Please design the link between a chuck's shield plate and the block that guides its tubes; 150 a year.

Datum: the middle of the shield's rear edge, at half its thickness. The shield is 6.5 mm thick. It has two M3 threads in that edge, 33.5 mm left and right of the middle.

The guide block's flat front face lies 10 mm behind the edge and spans from 30 mm left to 22 mm right. Its two M3 screws come forward through it, 12 mm left and right of the middle, and need threads here. The link goes on first, and its own screws must stay reachable with the guide block in place.

A snagged tube can pull up or down with 20 N, 38 mm behind the edge. The link is also part of the electrical shield, so it has to conduct.

Two screw pairs with different spacings make a T. The crossbar lies on the shield's edge, 78 mm wide and 5 mm deep, with 3.4 mm holes at ±33.5 mm. From it a 50 mm wide neck reaches the guide block's face at 10 mm.

The step beside the neck takes the crossbar's screw heads. They are 3 mm high in 5 mm of room, and their 5.5 mm diameter starts 30.75 mm from the middle, outside the guide block's edge, so a key still gets in.

The height is 6.5 mm, the same as the shield. The tug is 20 N x 38 mm = 760 N mm. Over half that height it asks 234 N, or 117 N of each M3 screw. The inner threads run through the full 10 mm.

It is milled from 6061-T6 flat bar and nickel-plated, which keeps its contact faces conducting.

CAD program (CadQuery, mm):

```python
"""Guide foot. Y points to the rear, and the brief's datum on the shield's rear edge is at (0, 128, 0)."""

import cadquery as cq

PLATE_T = 6.5
GUIDE_Y0 = 138
FOOT_Y, FOOT_W, FOOT_T, FOOT_NECK_W, FOOT_SCREWS = 128, 78, 5, 50, (-33.5, 33.5)
GUIDE_SCREWS = (-12, 12)
CLEARANCE = {2: 2.2, 2.5: 2.9, 3: 3.4, 4: 4.5, 5: 5.5}

w, neck, back = FOOT_W / 2, FOOT_NECK_W / 2, FOOT_Y + FOOT_T
foot = (
    cq.Workplane("XY")
    .polyline([
        (w, FOOT_Y), (w, back), (neck, back), (neck, GUIDE_Y0),
        (-neck, GUIDE_Y0), (-neck, back), (-w, back), (-w, FOOT_Y),
    ])
    .close()
    .extrude(PLATE_T / 2, both=True)
    .copyWorkplane(cq.Workplane("XZ", origin=(0, FOOT_Y, 0)))
    .pushPoints([(x, 0) for x in FOOT_SCREWS])
    .hole(CLEARANCE[3], FOOT_T)
    .copyWorkplane(cq.Workplane("XZ", origin=(0, FOOT_Y, 0)))
    .pushPoints([(x, 0) for x in GUIDE_SCREWS])
    .hole(3, GUIDE_Y0 - FOOT_Y)
)

result = foot
```
